- Two of these fix an anodised aluminium heat sink upright on a circuit board; they carry no current.
- Sink: a round groove, 1.6 mm in diameter, runs up from its foot for 39.5 mm. One side is open through a 1 mm slit.
- Board: 1.6 mm thick, with a 1.9 mm plated hole under the groove. The sink's foot stands on the board.
- The pin must be wave soldered and may stand out 2 mm at most below the board.
- Load: 99 N of pull when a hand pushes the sink's top.
- It must stay in the sink during handling before soldering.
- 80,000 a year.

Solder won't wet anodised aluminium, so the pin has to be a metal that takes solder and is gripped by the sink mechanically. Tinned brass wire does both, and at 80,000 a year heading wastes almost none of it.

The lower 3.4 mm is plain, 1.6 mm in diameter. It passes the 1.9 mm hole with room for solder and ends 1.8 mm below the board.

The upper 9 mm goes into the groove. Its knurl measures 1.7 mm over the crests, 0.1 mm more than the groove, so it bites, and the groove's slit lets the sides give. A 0.6 mm point, down to 1.3 mm, finds the groove.

At 99 N the plain part sees 99 / 2.01 = 49 MPa, well within brass. The grip of the knurl needs a pull test.

The part in CadQuery (millimetres):

```python
"""Sink pin."""

import cadquery as cq

TAIL = 3.4  # solder tails, below the board's top
PIN_D, PIN_KNURL, PIN_IN, PIN_POINT = 1.6, 1.7, 9, (1.3, 0.6)  # pressed into the foot of the grooves

tip, point = PIN_POINT
result = (
    cq.Workplane("XZ")
    .moveTo(0, -TAIL)
    .lineTo(PIN_D / 2, -TAIL)
    .lineTo(PIN_D / 2, 0)
    .lineTo(PIN_KNURL / 2, 0)
    .lineTo(PIN_KNURL / 2, PIN_IN - point)  # the knurl is drawn plain, over its crests
    .lineTo(tip / 2, PIN_IN)
    .lineTo(0, PIN_IN)
    .close()
    .revolve(360, (0, 0, 0), (0, 1, 0))
)
```
